- Sits between the inner rings of two ball bearings on a spindle and sets their play.
- The rings have a 15 mm bore and a shoulder 20.4 mm in diameter. The spindle is 15.005 mm at its seats.
- A fixed outer spacer with a 28 mm bore surrounds the part.
- The gap to fill is 26.95 mm nominal, but each bearing may be up to 0.12 mm under its width. The length must match the gap measured on its own set, with the inner rings pushed together over the outer spacer, within 0.01 mm.
- A nut clamps the rings and the part with about 7 kN. The part turns with the spindle at up to 150 rpm.
- Needed: 1,200 a year.

Length is everything here, and it must hold under 7 kN. With 19 mm outside and 15.1 mm inside, the section is 104 mm². In steel it shortens by 7,000 / 104 × 26.95 / 205,000 = 0.009 mm. Aluminium would give about three times that, which is too much when the fit is held to 0.01 mm.

The 15.1 mm bore slides over the spindle's seats. The 19 mm outside stays under the rings' 20.4 mm shoulders and well clear of the outer spacer.

I turn it from free-cutting bar about 0.5 mm too long, then face it to the gap measured on its bearings. It has to stay with that set. Small chamfers keep burrs off the faces that bear.

The model, in CadQuery:

```python
"""Inner spacer."""

import cadquery as cq

EDGE = 0.3                      # broken edge
MAIN_BEARING = (15, 32, 9)                                  # 6002-2RS
BORE_DEPTH = 45
NIP = 0.03                                                  # the outer spacer is faced until it and both bearings stand so far proud of the housing's bore
PRELOAD = 0.08                                              # the inner spacer comes out about so much shorter than the outer one, by both bearings' end play
OUTER_SPACER_L = BORE_DEPTH + NIP - 2 * MAIN_BEARING[2]
SPACER_L = OUTER_SPACER_L - PRELOAD
SPACER_D = 19
SPACER_BORE = 15.1

result = (
    cq.Workplane("XY")
    .circle(SPACER_D / 2)
    .circle(SPACER_BORE / 2)
    .extrude(SPACER_L)
    .faces("<Z or >Z")
    .edges()
    .chamfer(EDGE)
)
```
